A plastic cover over an antenna mast's drive needs a fixing point near the front of each side wall. Design the block that provides it; we use 50 a year.

It stands on an 8 mm steel plate and touches the cover's wall from inside. Take the wall's inner face and the plate's top as datums. The cover's M5 polyamide screw comes in horizontally, 20 mm above the plate, and reaches 10 mm past the wall's inner face. Two M5 steel screws come up through the plate, 10 mm in from that face and 25 mm to either side of the cover screw; they reach 12 mm above the plate.

There is 40 mm of room inward and over 100 mm along the wall. The load is a hand tugging at the cover, about 100 N. The cover comes off for every service.

A tug of 100 N at 20 mm height is only 2 N m, so a small block of solid plastic does the job. I rout it from 20 mm PVC sheet: it needs no bending or welding, and its threads suit the cover's polyamide screw.

With 20 mm of thickness, the floor screws 10 mm from the wall come out in the middle of the lower edge. Those two holes are tapped M5 to 14 mm deep, for 12 mm of screw. The cover's thread goes right through the thickness at 20 mm height.

The floor holes stand 25 mm to either side of it and end below it, so the three never meet. A length of 80 mm leaves 12.5 mm of material beyond each floor screw, and 32 mm of height leaves 9.5 mm above the cover screw. All threads are cut in a jig after routing.

The model, in FreeCAD:

```python
"""Cleat. Takes the cover's front screw on each side. Drawn lying on the face that touches the wall, z = 0, with y as the height above the plate."""

import FreeCAD as App
import Part
from FreeCAD import Vector

PITCH = {3: 0.5, 4: 0.7, 5: 0.8, 6: 1, 8: 1.25}
TAP_DRILL = {3: 2.5, 4: 3.3, 5: 4.2, 6: 5, 8: 6.8}
PVC_T = 20
COVER_SCREW_Z = 20
CLEAT, CLEAT_SCREWS, CLEAT_THREAD = (80, 32), (-25, 25), 14


def tapped(shape, place, direction, d, depth):
    """A blind thread, with three pitches of drilled hole under it."""
    shape = shape.cut(Part.makeCylinder(d / 2, depth, place, direction))
    return shape.cut(Part.makeCylinder(TAP_DRILL[d] / 2, depth + 3 * PITCH[d], place, direction))


def foot_threads(shape, places, d, depth):
    for x in places:
        shape = tapped(shape, Vector(x, 0, PVC_T / 2), Vector(0, 1, 0), d, depth)
    return shape


cleat = Part.makeBox(*CLEAT, PVC_T, Vector(-CLEAT[0] / 2, 0, 0))
cleat = cleat.cut(Part.makeCylinder(5 / 2, PVC_T + 2, Vector(0, COVER_SCREW_Z, -1)))
cleat = foot_threads(cleat, CLEAT_SCREWS, 5, CLEAT_THREAD)

result = cleat
Part.show(result)
```
